Gas leaves a turbomolecular pump for its backing line through this port, at up to 10 mbar inside and one bar outside. The pump's aluminium base offers a seat sunk 3 mm deep in a 29 mm round pocket, with an M20 x 1.5 thread 23 mm deep, a 25.6 mm recess holding an O-ring of 2 mm cord, and a 12 mm gas duct beyond; 12 mm out from the seat the port must present a KF16 flange, with room behind its rim for the clamp. It is tightened to 25 Nm, sees air, helium and nitrogen and an 80 C bake, and is needed 600 times a year.

Clamp and pocket leave little room for a spanner on the outside, so the port is driven from within: its bore is a 14 mm hexagon, broached right through. At 170 mm2 it is wider than the 113 mm2 duct behind it and doesn't throttle the flow.

The port is turned from 304 stainless, whose sealing face stands up to repeated clamping. A 28 mm collar, 3 mm thick, covers the O-ring's recess and lands on metal round it, which sets the squeeze. The threaded end is 20 mm long and stops 3 mm short of the thread's end in the base. A relief under the collar lets it seat fully.

Tightening pulls that relief with about 25/(0.2 x 0.02) = 6,250 N, or 76 MPa over 82 mm2, well below the steel's yield. The collar is more heavily stressed, and this sets its thickness: it bridges 2.8 mm from the neck to the recess's edge, and the same force bends it at the neck with about 6,250 x 2.8/(62.8 x 3 x 3/6) = 186 MPa, under the 205 MPa that 304 bears. A 2 mm collar would see 418 MPa and yield. At 3 mm it is flush with the pocket's rim, so the clamp loses no room. Outside, a 20 mm neck leads to the standard 30 mm rim with its 15 degree clamp face and 17.2 mm centring recess.

The part in build123d (millimetres):

```python
"""Foreline port."""

from math import copysign, radians, tan
from build123d import *

CORD = 2
KF_RIM, KF_TAPER, KF_RECESS = 3, 15, 2.5
FORELINE = dict(z=23, seat=73, face=85, bore=20, cord=CORD, plate=3, rim=15, recess=8.6, neck=10)  # its thread and seal; a 2 mm plate yields
PORT_PITCH = 1.5
PORT_STUB = 20
COLLAR_R = 14
PORT_KEY = 14


def stub(d, tip, shoulder):
    """Profile of a chamfered, threaded end."""
    return [(0.4 * d, tip), (d / 2, tip + copysign(0.1 * d, shoulder - tip)), (d / 2, shoulder)]


PORT_FOOT = [*stub(FORELINE["bore"], -PORT_STUB, 0), (COLLAR_R, 0), (COLLAR_R, FORELINE["plate"])]


def relief(d, pitch, shoulder, toward=-1):
    return d / 2 - 0.7 * pitch, d / 2, *sorted((shoulder, shoulder + toward * 1.6 * pitch))


PORT_RELIEF = relief(FORELINE["bore"], PORT_PITCH, 0)


def kf_flange(port):
    """Neck, clamp face, rim and centring recess; z is 0 on the seat."""
    face, taper = port["face"] - port["seat"], (port["rim"] - port["neck"]) * tan(radians(KF_TAPER))
    return [(port["neck"], port["plate"]), (port["neck"], face - KF_RIM - taper), (port["rim"], face - KF_RIM), (port["rim"], face),
            (port["recess"], face), (port["recess"], face - KF_RECESS), (0, face - KF_RECESS)]


def turned(profile):
    with BuildPart() as part:
        with BuildSketch(Plane.XZ):
            Polygon(*dict.fromkeys(profile), align=None)
        revolve(axis=Axis.Z)
    return part.part


def ring(inner, outer, z0, z1):
    return turned([(inner, z0), (outer, z0), (outer, z1), (inner, z1)])


def hexagon(af, z, height):
    with BuildPart() as prism:
        with BuildSketch(Plane.XY.offset(z)):
            RegularPolygon(af / 2, 6, major_radius=False)
        extrude(amount=height)
    return prism.part


with BuildPart() as port:
    add(turned([(0, -PORT_STUB)] + PORT_FOOT + kf_flange(FORELINE)))
    add(ring(*PORT_RELIEF), mode=Mode.SUBTRACT)
    add(hexagon(PORT_KEY, -PORT_STUB, 2 * PORT_STUB), mode=Mode.SUBTRACT)  # the bore takes a hexagon key

result = port.part
```
